The thin plastic roof of a field robot, 2.4 mm thick, carries an emergency stop that people strike with up to 250 N, and it needs a stiffener on its underside. Measured from the stop's axis along the robot's centre line, the stop has a 22 mm barrel with a 29.5 mm collar above the roof, and three push buttons with 19 mm barrels stand 43, 73 and 103 mm behind it, all fixed by nuts from below. The roof's underside is flat for 55 mm ahead of the stop and 64 mm to either side, and runs on well behind the buttons; it is dry there, and a year's need is one.

A hand's blow should reach the roof over a wide area and not just round one hole. The collar alone presses on 286 mm² of plastic. A plate of 166 x 124 mm backs the flat of the roof around all four switches, over nearly its full width, and hands the load on towards its curved, stiffer edges.

I cut it by laser from 5052-H32 sheet, 2 mm thick; it needs no bend. With the roof it makes 4.4 mm for the barrels to clamp. It is glued to the roof, so the two bend together.

The plate reaches 43 mm ahead of the stop and 123 mm behind it, which leaves 10 mm of metal beyond the last button's hole. Its edges stay 12 mm short of the roof's curve in front and 2 mm at the sides, so it lies flat. The holes are 22.5 and 19.5 mm, half a millimetre over the barrels. The 10 mm corners spare the plastic a sharp point.

The model, in build123d:

```python
"""Switch plate. +x is the robot's front; the origin lies 107 mm behind the stop's axis, on the upper face, which is glued to the roof."""

from build123d import *

SHEET_T = 2
STOP_X, STOP_HOLE = 107, 22.5  # 22 mm panel switch
BUTTON_X = (4, 34, 64)
BUTTON_HOLE = 19.5
SWITCH_PLATE, SWITCH_PLATE_X = (166, 124), 67  # under the roof, it bears a blow on the stop button

with BuildPart() as plate:
    with BuildSketch():
        with Locations((SWITCH_PLATE_X, 0)):
            RectangleRounded(*SWITCH_PLATE, 10)
        for d, x in ((STOP_HOLE, STOP_X), *((BUTTON_HOLE, x) for x in BUTTON_X)):
            with Locations((x, 0)):
                Circle(d / 2, mode=Mode.SUBTRACT)
    extrude(amount=-SHEET_T)

result = plate.part
```
